- Job: rear cross-member of a small outdoor robot's frame. It ties the frame's two sides together and carries the rear guard hoop.
- Datum: the member's centre; x to the rear, y across, z up.
- Below: two upright 6 mm steel plates, inner faces at y = ±142, top edges at z = -20.
- Above: two steel rails, y = ±205 to ±245, undersides at z = +20, rear ends at x = +20.
- Springs push up from below at y = ±175, with up to 260 N each.
- Rear face, x = +20: the hoop's M8 screws at y = ±135, z = 0, and two 16 mm cover posts at y = ±100.
- Worst load: 565 N down on one rail's end.
- Outdoors, with spray from wet ground.
- One a year.

The rails bear outside the plates, so this is a beam with two overhangs. From a plate's outer face to the rail's middle is 77 mm: 565 N × 77 mm = 43.5 Nm. A 40 × 40 × 4 square tube has a section modulus of about 5.9 cm³, so the stress is some 7 MPa. Strength would allow less wall. I keep 4 mm because plates, rails and posts are welded to it and because the hoop's threads hang in it.

S235 hollow section is sawn to 490 mm, flush with the rails' outer faces, and welded in. Its flat faces suit the plates, rails, springs and posts without any shaping.

Nobody can hold a nut inside the tube, so the two hoop screws get blind rivet nuts in 11 mm holes. Each hole is countersunk 0.5 mm so that the nut's head lies flush and the hoop bears on the tube's face. The holes are drilled in a jig, and the tube is powder-coated with the frame.

The model, in CadQuery:

```python
"""Tail tube."""

import cadquery as cq

TUBE, TUBE_WALL, FRAME_Y = 40, 4, 245
RIVET_NUT_D = 11
RIVET_NUT_HEAD = 0.5
HOOP_BOLT_Y = 135
SIDES = (-1, 1)


def rivet_holes(body, plane, points):
    """Countersunk, so that a rivet nut's head lies flush."""
    return (
        body.copyWorkplane(plane)
        .pushPoints(points)
        .cskHole(RIVET_NUT_D, RIVET_NUT_D + 2 * RIVET_NUT_HEAD, 90, depth=TUBE_WALL)
    )


def box_section(wide, high, length):
    outer = cq.Workplane("XY").box(wide, length, high).edges("|Y").fillet(TUBE_WALL + 1)
    inner = (
        cq.Workplane("XY")
        .box(wide - 2 * TUBE_WALL, length, high - 2 * TUBE_WALL)
        .edges("|Y")
        .fillet(1)
    )
    return outer.cut(inner)


piece = box_section(TUBE, TUBE, 2 * FRAME_Y)
piece = rivet_holes(
    piece,
    cq.Workplane("YZ", origin=(TUBE / 2, 0, 0)),
    [(s * HOOP_BOLT_Y, 0) for s in SIDES],
)

result = piece
```
